- Lid on the motor room of a painting robot's wrist.
- Datum: centre of the wrist body's flat top, which is 88 x 67 mm and lies 60 mm from the bend axis. The axis runs parallel to the short side.
- Opening to close: 72 x 45 mm, 5 mm corners, sealed by a soft sheet about 1 mm thick. The motor inside ends 18 mm below the top.
- Threads: M4, 9 mm deep, at (±37.5, ±27.5) mm.
- The wrist swings between two cheeks 70 mm apart, and past a wall 86 mm from the bend axis. Nothing may touch.
- No load beyond the seal's pressure and a knock. Paint mist and frequent wiping, IP54.
- Opened for service only; 300 a year.

A flat lid is enough, because the motor's room is deep enough by itself. I cut it from 5 mm 6061 plate on the laser, which needs no tool. It is 87 x 67 mm with 5 mm corners, as wide as the body, and so leaves 1.5 mm to each cheek.

On the seal, its top lies about 66 mm from the bend axis. The corners then sweep a radius of √(43.5² + 66²) = 79 mm and pass the rear wall by 7 mm.

The thickness serves the screws and the seal. A countersunk M4 head takes 2.2 mm and leaves 2.8 mm of metal under it, and the full 5 mm keep the plate stiff between screws 75 mm apart. The heads finish flush, so a cloth doesn't catch on them. The upper edge is rounded to 1 mm on the mill, in the same set-up as the countersinks; paint also holds better on a round edge.

The part in CadQuery (millimetres):

```python
"""Wrist cap. The origin is the centre of its underside, which lies on the seal, about 1 mm above the wrist body's top; z points outward."""

import cadquery as cq

CLEAR = {3: 3.4, 4: 4.5, 5: 5.5, 6: 6.6, 8: 9, 10: 11, 12: 14}
SUNK_HEAD = 2.24  # ISO 10642, in thread diameters

WRIST_HALF = 33.5
BLOCK_HALF = 44
CAP_T, CAP_EDGE = 5, 1
CAP_SCREWS = [(37.5, 27.5), (-37.5, 27.5), (-37.5, -27.5), (37.5, -27.5)]

cap = (
    cq.Workplane("XY")
    .rect(2 * BLOCK_HALF - 1, 2 * WRIST_HALF)
    .extrude(CAP_T)
    .edges("|Z")
    .fillet(5)
    .faces(">Z")
    .edges()
    .fillet(CAP_EDGE)
    .faces(">Z")
    .workplane(origin=(0, 0, CAP_T))
    .pushPoints(CAP_SCREWS)
    .cskHole(CLEAR[4], SUNK_HEAD * 4, 90)
)

result = cap
```
